The air hoses of a robot's gripper arrive in a corrugated plastic conduit, 42 mm across. Its end has to be held fast at the tool, so that the arm's movement pulls on the conduit and not on the hoses.

The holder goes on a flat aluminium bracket, 32 mm wide and 8 mm thick, with a single M6 thread. The conduit runs parallel to the bracket's face; how high above it is up to you. Reckon with a pull of 50 N along the conduit, in any pose and many times a minute.

Fitters must be able to release the conduit without taking the holder off. It gets wet with coolant. 100 a year.

At 100 a year a mould would not pay, so the clamp is printed from PA12 powder, which stands coolant and can flex as a hinge.

It is a ring, 24 mm long with a wall of about 6 mm, on a round foot. The bore is 42.2 mm, an easy fit for the conduit. A 3 mm slit on one side lets an M4 screw draw it shut; only π × 0.2 = 0.6 mm is needed to take up the play. With 500 N in that screw and friction of 0.2, the ring holds 2 × 0.2 × 500 = 200 N against the 50 N pull.

The M6 screw sits under the conduit. Seat, washer and head reach 7 + 1.6 + 6 = 14.6 mm, so the conduit's axis lies 37 mm up and its underside clears the head by 1.4 mm. A 13 mm hole through the crown lets the driver in.

The model, in CadQuery:

```python
"""Conduit clamp. Holds the conduit's end at the tool; a screw draws the slit shut on it."""

import cadquery as cq

CLEAR = {3: 3.4, 4: 4.5, 5: 5.5, 6: 6.6, 8: 9, 10: 11, 12: 13.5}
WASHER = {4: (9, 4.3, 0.8), 6: (12, 6.4, 1.6), 10: (20, 10.5, 2)}
PAD_D = 20
PAD_SCREW = 6
CONDUIT_D, CLAMP_W, CLAMP_LIFT, CLAMP_SEAT, CLAMP_LUG, CLAMP_SCREW_Y, CLAMP_SLIT = 42, 24, 37, 7, 16, 32.5, 3


def rod(diameter, z0, z1, y=0):
    """A cylinder from z0 to z1."""
    return cq.Workplane("XY", origin=(0, y, z0)).circle(diameter / 2).extrude(z1 - z0)


def conduit_eye(bore):
    """The conduit runs along x. The hole in the crown lets the driver through."""
    axis = cq.Workplane("YZ", origin=(0, 0, CLAMP_LIFT))
    lugs = (
        cq.Workplane("XY", origin=(0, 0, CLAMP_LIFT))
        .box(CLAMP_W, CONDUIT_D + 34, CLAMP_LUG)
        .edges("|X")
        .fillet(1)
    )
    return (
        axis.circle(CONDUIT_D / 2 + 6)
        .extrude(CLAMP_W / 2, both=True)
        .union(lugs)
        .union(rod(PAD_D - 1, 0, CLAMP_LIFT))
        .cut(axis.circle(bore / 2).extrude(CLAMP_W, both=True))
        .cut(rod(WASHER[PAD_SCREW][0] + 1, CLAMP_SEAT, 2 * CLAMP_LIFT))
        .cut(rod(CLEAR[PAD_SCREW], 0, CLAMP_SEAT))
    )


slit = cq.Workplane("XY", origin=(0, CONDUIT_D / 2, CLAMP_LIFT)).box(2 * CLAMP_W, CONDUIT_D, CLAMP_SLIT)

result = (
    conduit_eye(CONDUIT_D + 0.2)
    .cut(slit)
    .cut(rod(CLEAR[4], CLAMP_LIFT - CLAMP_LUG / 2, CLAMP_LIFT + CLAMP_LUG / 2, CLAMP_SCREW_Y))
)
```
